- Forearm of a heavy six-axis robot, between elbow and wrist; 20 a year.
- Datum: elbow axis and the arm's centre plane.
- Elbow reducer: seat 105 mm right of the plane, pilot 270, sixteen M10 on a 300 circle, 12 kN m at peak. Its 180 square motor comes in from the left.
- Wrist gear case: face 790 ahead, centre 115 up, 220 across, eight M8 on a 200 circle, two 8 mm pins on 192.
- Two motors: face 180 behind, 126 square, pilot 110, M8 on 145, at ±64 and 163 up. Their 34.9 mm shafts run straight to the gear case.
- A 48 mm cable conduit enters on the right, 330 ahead and 112 up. The leads of the elbow motor and the two rear motors leave again through a 44 mm hole into the elbow motor's recess.
- A fourth motor, 100 square, sits on the back of the gear case and reaches in through the front end.
- Elbow stop: a buffer 60 across on an M20 stud, 205 from the elbow axis and 24 degrees above straight ahead, on a face 115 right of the plane.
- Elbow reference angle: a 6 mm gauge hole, 88 right of the plane, 22.5 degrees below straight behind.
- The shoulder, 1150 behind the elbow when stretched, has only 350 N m to spare.

The shoulder's reserve picks the metal. The skin alone is about 0.97 m long, 0.72 m round and 11 mm thick, or 7.7 litres. In iron it would weigh 34 kg more than in aluminium, which costs 34 x 9.81 x 1.45 = 484 N m. So it is A356, sand-cast over one core and hardened to T6.

It parts on the centre plane with 2 degrees of draft. A recess on the left takes the elbow motor and leaves a 33 mm boss behind the reducer seat. The M10 screws get two diameters of thread there. Tightened to 43 kN, sixteen of them hold 16 x 43 x 0.15 x 0.15 = 15.5 kN m by friction, above the 12 kN m peak.

Cored reliefs and 40 mm holes leave the shafts 2.5 mm of room. The end walls are 28 and 30 mm thick for their threads. Only the elbow seat, both ends and the holes are milled.

The model, in build123d:

```python
"""Forearm."""

import functools
import math
from bisect import bisect
from collections import namedtuple
from itertools import accumulate
from build123d import *

PITCH = {3: 0.5, 4: 0.7, 5: 0.8, 6: 1, 8: 1.25, 10: 1.5, 12: 1.75, 16: 2, 20: 2.5, 24: 3}  # ISO 261 coarse
CORE = {3: 2.5, 4: 3.3, 5: 4.2, 6: 5, 8: 6.8, 10: 8.5, 12: 10.2, 16: 14, 20: 17.5, 24: 21}
X, Y, Z = Vector(1, 0, 0), Vector(0, 1, 0), Vector(0, 0, 1)
DRAFT = math.tan(math.radians(2))
Holes = namedtuple("Holes", "at d depth kind sink pitch", defaults=("through", None, None))  # kind: through, blind, tap, blind tap, ream, blind ream, mark (reamed to its floor); sink: counterbore (d, depth); pitch: if fine
MARK = (6, 8)


def spot(point, way=Z, across=None):
    """A place whose z points along way."""
    return Plane(point, across or (Y if abs(way.X) > 0.9 else X), way).location


def ring(radius, count, at=Location(), start=0, skip=()):
    return [at * Rot(0, 0, start + 360 * k / count) * Pos(radius, 0, 0) for k in range(count) if k not in skip]


def radial(frame, r, z, angle):
    """A place on a cylinder about the frame's z, facing outward."""
    return frame * Rot(0, 0, angle) * spot((r, 0, z), X)


def marks(*where):
    """Mastering holes: the two pins of a gauge drop into a pair, one each side of a joint, only at that joint's reference angle."""
    return Holes(list(where), *MARK, "mark")


SHOULDER = (330, 645)
ELBOW_UP = 115
Servo = namedtuple("Servo", "side lip length pilot circle screw shaft stub key")
MAIN = Servo(180, 16, 280, 130, 200, 12, 32, 50, 10)
WRIST = Servo(126, 12, 232, 110, 145, 8, 19, 40, 6)
Reducer = namedtuple("Reducer", "flange pilot body out race bolts out_bolts ratio")
R3 = Reducer((165, 0, 25), (135, 20), (134, 80), (112, 16, 90), 12, (150, 16, 10), (88, 16, 12), 236)


def servo_bolts(m, at=Location()):
    return ring(m.circle / 2, 4, at, 45)


def case_bolts(r, at=Location()):
    return ring(*r.bolts[:2], at, 180 / r.bolts[1])


SIDE = spot((0, 0, 0), -Y)  # a sketch of (x, z), with its depth along -y
ALONG_X = spot((0, 0, 0), X)
A2_SEAT = spot((SHOULDER[0], -40, SHOULDER[1]), -Y)
A3_MARK = -157.5
BUFFER, BUFFER_STUD = (60, 30), (20, 25)  # stop buffers of the shoulder (A2) and the elbow (A3): diameter and height; thread and length of the stud
A2_BUFFER = A2_SEAT * Rot(0, 0, 208) * Pos(240, 0, 52)
A2_BUFFER_TAP = Holes([A2_BUFFER], BUFFER_STUD[0], BUFFER_STUD[1] + 4, "blind tap")
LINK_DUCT = (-258, 27)
FORE_BACK, FORE_END, FORE_WALL = -180, 790, 11
FORE = [(FORE_BACK, 88, 266, -133, 133, 7), (-135, 84, 262, -131, 131, 6), (-60, 62, 240, -122, 122, 4.5), (40, 32, 231, -116, 116, 3.6), (200, 0, 229, -113, 113, 3.1),
        (350, -2, 228, -112, 112, 2.7), (560, 2, 227, -112, 112, 2.3), (800, 4, 226, -111, 111, 2)]
SHAFT_Y = 64
SHAFT_Z = 48
A3_SEAT = spot((0, -105, 0), -Y)
CHIN, SCOOP, SCOOP_FLOOR, SCOOP_DROP = (168, 400, 38, 34), (132, 262, 0, 28), -72, 8  # radius at the elbow; x, z and radius of the tip
TOP_PADS, TOP_PAD_Y = [(235, 256), (70, 244)], 62
REAR_MOTORS = [spot((FORE_BACK, s * SHAFT_Y, ELBOW_UP + SHAFT_Z), X) for s in (-1, 1)]  # A4, A5
FORE_MOUTH, COUPLING_WAY, MOTOR_WAY = 82, 36, MAIN.side + 10
FORE_PORT, FORE_DUCT = (330, -113, 112, LINK_DUCT[1]), (190, 20, 60, 22)  # the harness enters on the right and leaves toward the elbow motor: x, y, z, r
DUCT_AT = spot(FORE_DUCT[:3], Vector(1, 0, 1).normalized(), Y)
CASE_R = 110
CASE_L = 80
CASE_BOLTS = ring(100, 10, skip=(1, 4))
CASE_DOWEL, CASE_DOWELS = (8, 20), ring(96, 2, start=90)  # a dowel and a diamond pin
CASE_ON_FORE = spot((FORE_END, 0, ELBOW_UP), X)
FORE_A3_TAPS, A3_BOSS = Holes(case_bolts(R3, A3_SEAT), 10, 23, "blind tap"), 33
FORE_A3_THROUGH = Holes(sorted(FORE_A3_TAPS.at, key=lambda a: a.position.Z)[-2:], CORE[10], A3_BOSS)  # the two that end beside the A4 shaft are drilled through
FORE_REAR_TAPS = Holes([a * Rot(180, 0, 0) for m in REAR_MOTORS for a in servo_bolts(WRIST, m)], 8, 16, "blind tap")
FORE_SHAFT_WAYS = Holes([CASE_ON_FORE * Pos(s * SHAFT_Y, SHAFT_Z) for s in (-1, 1)], 40, 32)
FORE_END_HOLES = [Holes([CASE_ON_FORE * a for a in CASE_BOLTS], 8, 19, "blind tap"), Holes([CASE_ON_FORE * a for a in CASE_DOWELS], CASE_DOWEL[0], CASE_DOWEL[1] / 2 + 1, "blind ream")]
SHAFT_RELIEF, FORE_MARK = 20, marks(radial(SIDE, 165.5, 88, A3_MARK))  # the core's radius round the shafts where they pass the elbow
A3_BUFFER = SIDE * Rot(0, 0, 24) * Pos(205, 0, 115)
A3_BUFFER_TAP = A2_BUFFER_TAP._replace(at=[A3_BUFFER])


def outline(points):
    """A flat face through (x, y) corners."""
    return Face(Wire.make_polygon([Vector(*p) for p in points]))


def turn(profile, at=Location(), mode=Mode.ADD):
    """Revolves an (r, z) outline about the z axis of at."""
    revolve(outline([(r, 0, z) for r, z in profile]).moved(at), Axis(at.position, Plane(at).z_dir), mode=mode)


def disc(r, z0, z1, at=Location(), mode=Mode.ADD, inner=0, top=None):
    turn([(inner, z0), (r, z0), (r if top is None else top, z1), (inner, z1)], at, mode)


def bore(r, z0, z1, at=Location(), lead=0):
    """A bore from z0 to its mouth at z1, with a lead-in chamfer."""
    back = math.copysign(lead, z0 - z1)
    turn([(0, z0), (r, z0), *([(r, z1 + back), (r + lead, z1)] if lead else [(r, z1)]), (0, z1)], at, Mode.SUBTRACT)


def block(xs, ys, zs, at=Location(), mode=Mode.ADD):
    with Locations(at * Pos(sum(xs) / 2, sum(ys) / 2, sum(zs) / 2)):
        Box(abs(xs[1] - xs[0]), abs(ys[1] - ys[0]), abs(zs[1] - zs[0]), mode=mode)


def hole_depths(h):
    """How deep the full diameter and the drill's shoulder reach."""
    return h.depth, h.depth + {"blind tap": 2 * PITCH.get(h.d, 0), "blind ream": 2}.get(h.kind, 0)


def drill(*patterns):
    for h in patterns:
        full, drilled = hole_depths(h)
        r = {"blind tap": CORE.get(h.d, 0), "blind ream": h.d - 0.2}.get(h.kind, h.d) / 2
        mouth = [(h.sink[0] / 2, 0), (h.sink[0] / 2, -h.sink[1]), (h.d / 2, -h.sink[1])] if h.sink else [(h.d / 2, 0)]
        end = [(r, -full), (r, -drilled), (0, -drilled - 0.6 * r)] if drilled > full else [(0, -full - 0.6 * r * (h.kind in ("blind", "mark")))]
        with Locations(*h.at):
            add(Solid.revolve(outline([(u, 0, v) for u, v in [(0, 0), *mouth, (h.d / 2, -full), *end]]), 360, Axis.Z), mode=Mode.SUBTRACT)


def blend(part, radius, *points):
    """Fillets the run of inside corners that lies nearest each point."""
    def inside(edge):
        normals = [f.normal_at(edge @ 0.5) for f in part.faces() if any(edge.is_same(e) for e in f.edges())]
        return len(normals) == 2 and normals[0].get_angle(normals[1]) > 12 and part.is_inside(edge @ 0.5 + (normals[0] - normals[1]).normalized() / 2)

    edges = part.edges().filter_by(inside)
    runs = [Wire.combine(edges, 1e-3).sort_by_distance(q)[0] for q in points]
    fillet([e for e in edges if any(run.distance_to(e @ 0.5) < 1e-3 for run in runs)], radius)


def hull(*circles):
    """The face round circles (x, y, r), given anticlockwise."""
    touch = []
    for (x, y, r), (u, v, s) in zip(circles, circles[1:] + circles[:1]):
        a = math.atan2(v - y, u - x) - math.acos((r - s) / math.hypot(u - x, v - y))
        touch.append((a, Vector(x + r * math.cos(a), y + r * math.sin(a)), Vector(u + s * math.cos(a), v + s * math.sin(a))))
    edges = []
    for (x, y, r), (a, _, p), (b, q, end) in zip(circles, touch[-1:] + touch, touch):
        mid = a + (b - a) % math.tau / 2
        edges += [Edge.make_three_point_arc(p, (x + r * math.cos(mid), y + r * math.sin(mid)), q), Edge.make_line(q, end)]
    return Face(Wire(edges))


def drafted(circles, z0, z1, at=Location(), lean=DRAFT):
    """A hull that narrows from z0 to z1."""
    less = lean * abs(z1 - z0)
    return Solid.make_loft([hull(*[(x, y, r - d) for x, y, r in circles]).outer_wire().moved(at * Pos(0, 0, z)) for z, d in ((z0, 0), (z1, less))], True)


def section(x, y0, y1, z0, z1, n, mid, slope, side):
    """The outline across X at x: y0 to y1 wide at height mid, z0 to z1 high. n: 2 an ellipse, 3 full, 6 nearly square; (above, below) if they differ. Both halves lean in from mid by slope, the draft."""
    y, half, edges = (y0 + y1) / 2, (y1 - y0) / 2, []
    for high, power in zip((z1 - mid, z0 - mid), n if isinstance(n, tuple) else (n, n)):
        if abs(high) < 1e-6:
            edges.append(Edge.make_line((x, y1, mid), (x, y0, mid)))
            continue
        lean = min(slope * abs(high), 0.6 * half)
        turns = [k * math.pi / 400 for k in range(401)]
        rise = [abs(math.sin(t)) ** (2 / power) if 0 < k < 400 else 0 for k, t in enumerate(turns)]
        fine = [Vector(x, y + (half - lean * r) * math.copysign(abs(math.cos(t)) ** (2 / power), math.cos(t)), mid + high * r) for t, r in zip(turns, rise)]
        run = [0, *accumulate((b - a).length for a, b in zip(fine, fine[1:]))]
        spots = [(bisect(run, s := run[-1] * k / 12) - 1, s) for k in range(1, 12)]
        points = [fine[0], *(fine[i] + (fine[i + 1] - fine[i]) * ((s - run[i]) / (run[i + 1] - run[i])) for i, s in spots), fine[-1]]
        ways = [Vector(0, -lean, way * high).normalized() * (run[-1] / 12) for way in (1, -1)]
        edges.append(Edge.make_spline(points, ways, parameters=list(range(13)), scale=False))
    return Wire([edges[side < 0], Edge.make_line((x, y0, mid), (x, y1, mid))] if side else edges)


def rounded(s, depth, how):
    """Rows that close the end s over depth: a "dome", a barrel about "y" or "z" (which narrows at its tip, for draft), or "flat" with an edge of that radius."""
    x, y0, y1, z0, z1, n, mid = s
    y, out = (y0 + y1) / 2, []
    for f in (0.12, 0.2, 0.3, 0.4, 0.5, 0.6, 0.7, 0.8, 0.87, 0.93, 0.97, 0.99, 1):
        fy, fz = {"dome": (f, f), "y": (1, f), "z": (f, 1 - (1 - f) ** 4 * 1.3), "flat": (1, 1)}[how]
        edge = abs(depth) * (1 - f) * (how == "flat")
        out.append((x + depth * (1 - math.sqrt(1 - f * f)), y + (y0 - y) * fy + edge, y + (y1 - y) * fy - edge, mid + (z0 - mid) * fz + edge, mid + (z1 - mid) * fz - edge, n, mid))
    return out


def even(rows):
    """Rows at even steps, on curves that pass through the given ones and never overshoot them: a loft through uneven sections bulges."""
    flat = [(*r[:5], *(r[5] if isinstance(r[5], tuple) else (r[5], r[5])), r[6]) for r in rows]
    steps = [math.hypot(b[0] - a[0], max(abs(v - u) for u, v in zip(a[1:5], b[1:5]))) for a, b in zip(flat, flat[1:])]
    rates = [[(v - u) / h for u, v in zip(a, b)] for a, b, h in zip(flat, flat[1:], steps)]
    slopes = [rates[0], *([2 * p * q / (p + q) if p * q > 0 else 0 for p, q in zip(a, b)] for a, b in zip(rates, rates[1:])), rates[-1]]
    out, count = [], min(max(round(sum(steps) / 15), 20), 40)
    for i in range(count):
        s, k = i * sum(steps) / (count - 1), 0
        while k < len(steps) - 1 and s > steps[k]:
            s, k = s - steps[k], k + 1
        t, h = s / steps[k], steps[k]
        r = [(1 + 2 * t) * (1 - t) ** 2 * a + t * (1 - t) ** 2 * h * p + t * t * (3 - 2 * t) * b + t * t * (t - 1) * h * q for a, b, p, q in zip(flat[k], flat[k + 1], slopes[k], slopes[k + 1])]
        out.append((*r[:5], (r[5], r[6]), r[7]))
    return out


def laid(rows, wall, start, end, past):
    rows = [(*r[:5], r[5] if len(r) > 5 else 2.5, r[6] if len(r) > 6 else (r[3] + r[4]) / 2) for r in rows]
    if wall:
        slope = lambda k, i: (rows[min(k + 1, len(rows) - 1)][i] - rows[max(k - 1, 0)][i]) / (rows[min(k + 1, len(rows) - 1)][0] - rows[max(k - 1, 0)][0])
        rows = [(r[0], *(r[i] + wall * math.hypot(1, slope(k, i)) * (1 if i % 2 else -1) for i in range(1, 5)), *r[5:]) for k, r in enumerate(rows)]
    for way, how in ((1, start), (-1, end)):
        first, rest = (rows[0], rows[1:]) if way > 0 else (rows[-1], rows[-2::-1])
        first = (first[0] + way * (wall if how else -past * bool(wall)), *first[1:])
        rows = ((rounded(first, way * max(how[0] - wall, 1), how[1]) if how else [first]) + rest)[::way]
    return even(rows)


def body(rows, wall=0.0, start=None, end=None, side=0, past=1.0, draft=1.5, at=Plane.XY):
    """A smooth solid along X through rows (x, y0, y1, z0, z1, n, mid); n and mid may be left off; mid = z0 (a flat bottom) is for solid bodies with square or dome ends only.
    start, end: (depth, "dome", "y", "z" or "flat") closes that end inside the first or last x, round or with an edge radius, and the next row lies further in than depth; None cuts it square and leaves it open.
    With wall: the room inside, which runs past an open end. side: 1 or -1 gives only what lies above or below mid; a room then reaches 1 past it, so that a half shell is the one less the other. at: where X, Y and Z lie."""
    rows = [(*r[:6], r[6] - side * bool(wall)) for r in laid(rows, wall, start, end, past)]
    near = [(rows[max(k - 1, 0)], rows[min(k + 1, len(rows) - 1)]) for k in range(len(rows))]
    steep = [min(math.hypot(1, max(abs(b[1] - a[1]), abs(b[2] - a[2])) / (b[0] - a[0])), 4) for a, b in near]
    return Solid.make_loft([at * section(*r, math.tan(math.radians(draft)) * s, side) for r, s in zip(rows, steep)])


def sideways(rows, wall=0.0, **ends):
    """A body through rows (x, z0, z1, y0, y1, n) that parts at y = 0 and draws along y."""
    return body([(x, -z1, -z0, y0, y1, n, 0) for x, z0, z1, y0, y1, n in rows], wall, at=Plane((0, 0, 0), X, Y), draft=2, **ends)


@functools.cache
def forearm_skin():
    chin, seat = [(0, 0, CHIN[0]), CHIN[1:]], -A3_SEAT.position.Y
    with BuildPart() as p:
        add(sideways(FORE))
        add(drafted(chin, 0.0, seat - 4, SIDE))
        add(drafted(chin, 0.0, -12, SIDE))
        disc(R3.flange[0] + 9, -4, 40, A3_SEAT, Mode.SUBTRACT, top=R3.flange[0] + 11)
        disc(R3.flange[0] - 2, -6, 0, A3_SEAT, top=R3.flange[0] - 3)
        for x, top in TOP_PADS:
            for way in (1, -1):
                add(drafted([(x, top - 22, 22), (x, top - 40, 26)], 0, way * TOP_PAD_Y, SIDE))
        blend(p.part, 8, *[(x + 24, 0, top - 25) for x, top in TOP_PADS])
        disc(BUFFER[0] / 2 + 2, -20, 0, A3_BUFFER, top=BUFFER[0] / 2 + 1)
        disc(2 * CASE_R, 0, CASE_L, CASE_ON_FORE, Mode.SUBTRACT)
    return p.part


def forearm_scoop(grow=0, reach=150):
    return drafted([(0, -SCOOP_DROP, SCOOP[0] + SCOOP_DROP + 5 + grow), (*SCOOP[1:3], SCOOP[3] + 5 + grow)], -reach, grow - SCOOP_FLOOR, SIDE, 5 / (reach - SCOOP_FLOOR))


@functools.cache
def forearm_room():
    with BuildPart() as p:
        add(sideways(FORE, FORE_WALL))
        block((FORE_BACK + 28, FORE_END - 30), (-200, 200), (-100, 300), mode=Mode.INTERSECT)
        add(forearm_scoop(FORE_WALL), mode=Mode.SUBTRACT)
        turn([(0, -A3_BOSS), (R3.flange[0] - 4, -A3_BOSS), (R3.flange[0] + 22, -14), (R3.flange[0] + 22, 30), (0, 30)], A3_SEAT, Mode.SUBTRACT)
        for s in (-1, 1):
            disc(SHAFT_RELIEF, FORE_BACK + 35, 170, ALONG_X * Pos(s * SHAFT_Y, ELBOW_UP + SHAFT_Z))
        disc(22, -45, 0, A3_BUFFER, Mode.SUBTRACT)
        add(forearm_scoop())
        disc(SCOOP[0] - 2, -R3.pilot[1] - 4, 10, A3_SEAT)
        with BuildSketch(A3_SEAT):
            RectangleRounded(MOTOR_WAY, MOTOR_WAY, 20)
        extrude(amount=-40)
        disc(FORE_DUCT[3], -40, 60, DUCT_AT)
        disc(FORE_PORT[3], -30, 5, spot(FORE_PORT[:3], -Y))
        disc(FORE_MOUTH, -40, 10, CASE_ON_FORE)
        for at in REAR_MOTORS:
            disc(COUPLING_WAY, -10, 40, at)
    return p.part


with BuildPart() as p:
    add(forearm_skin())
    add(forearm_room(), mode=Mode.SUBTRACT)
    bore(R3.pilot[0], -R3.pilot[1] - 2, 0, A3_SEAT, 1)
    for at in REAR_MOTORS:
        bore(WRIST.pilot / 2, 5, 0, at, 0.5)
    drill(FORE_A3_THROUGH, FORE_A3_TAPS, FORE_REAR_TAPS, FORE_SHAFT_WAYS, *FORE_END_HOLES, A3_BUFFER_TAP, FORE_MARK)

result = p.part
```
